- One of two brackets that hold the rear pin of a 26 kN hydraulic cylinder on a loader rake.
- Datum: axis of the upper frame tube, 60 mm square with 8 mm corners. Sizes are rearward / upward.
- Pin: 20 mm, at 10 / 160. The brackets' inner faces are 65 mm apart.
- A mount plate, 8 mm thick, lies on the tube's rear face, from 30 to 38 mm behind the axis. Between the brackets' outer faces and beyond, its top is level with the tube's top. Its lower edge is at -313, on the lower frame tube's rear face.
- The lower frame tube has the same section, with its axis at 0 / -295.
- Load on each bracket: 13 kN, square to the plate when the jaw is shut, swinging about 60° downward as it opens. It reverses to 8 kN.
- The frame is welded, so the bores will be pulled slightly out of line.
- Quantity: 2,400 a year.

At 160 mm above the tube's axis, the push would twist that tube if the bracket held on to nothing else. So the ear wraps the tube's top, front and underside, its heel reaches back over the mount plate's top edge, and a leg runs down the plate to the lower tube, where its foot has a flat sole 27 mm long.

I use 10 mm S355, laser cut. At the heel the ear is about 96 mm deep: 13 kN x 129.5 mm / 15,500 mm³ = 109 MPa. In front of the tube 30 mm of metal remains, and large radii lead into it from above and below.

The pin hole is cut at 18 mm, then drilled and reamed to 20.3 mm while the ear is loose. Both ears are welded on a mandrel, and the 0.3 mm of play takes up what the welds pull. At least 13.8 mm of metal surrounds the bore. The tube's notch has 0.5 mm of play above and below.

CAD program (FreeCAD, mm):

```python
"""Base ear. Its heel stands on the mount plate's lug and its leg runs down the plate to the lower tube, so the cylinder doesn't twist the top tube.
The origin is on the lower tube's axis, y is rearward and z upward; the brief's datum, the top tube's axis, is at z = 295."""

import FreeCAD as App
import Part
from FreeCAD import Vector

PLATE = 10  # the ear's thickness
PLAY = 0.5  # a side, where a stock tube or bar lies in a cut plate
TUBE = 60
TUBE_R = 8
TOP_V = 295  # axis of the top tube
EAR_R = 24
EAR_RIM = 14
BASE_UV = (10, TOP_V + 160)
LEG_FOOT = 35
MOUNT_T = 8
BORE = 20
EAR_BORE = BORE + 0.3


def outline(*corners):
    """Makes a plate from a polygon; a corner's third number is its radius."""
    points = [Vector(-PLATE / 2, c[0], c[1]) for c in corners]
    plate = Part.Face(Part.makePolygon(points + points[:1])).extrude(Vector(PLATE, 0, 0))
    for y, z, radius in [c for c in corners if len(c) == 3]:
        corner = Vector(0, y, z)
        nearest = min(plate.Edges, key=lambda e: e.CenterOfMass.distanceToPoint(corner))
        plate = plate.makeFillet(radius, [nearest])
    return plate


def tube_seat(side, radius):
    """The notch, open toward +y, in whose end a square tube seats."""
    seat = Part.makeBox(
        2 * PLATE,
        2 * side,
        side + 2 * PLAY,
        Vector(-PLATE, -side / 2, TOP_V - side / 2 - PLAY),
    )
    return seat.makeFillet(radius - 2, [e for e in seat.Edges if e.BoundBox.XLength > PLATE])


(u, v), edge, half = BASE_UV, TUBE / 2 + EAR_RIM, TUBE / 2
ear = outline(
    (half + MOUNT_T, TOP_V),
    (u + EAR_R, v + EAR_R, EAR_R),
    (u - EAR_R + 4, v + EAR_R, EAR_R),
    (-TUBE, TOP_V + half, 60),
    (-TUBE, TOP_V - edge, 200),
    (half - LEG_FOOT, half),
    (half, half, TUBE_R),
    (half, TOP_V),
)  # heel and leg
ear = ear.cut(tube_seat(TUBE, TUBE_R))
ear = ear.cut(Part.makeCylinder(EAR_BORE / 2, 2 * PLATE, Vector(-PLATE, u, v), Vector(1, 0, 0)))

result = ear
Part.show(result)
```
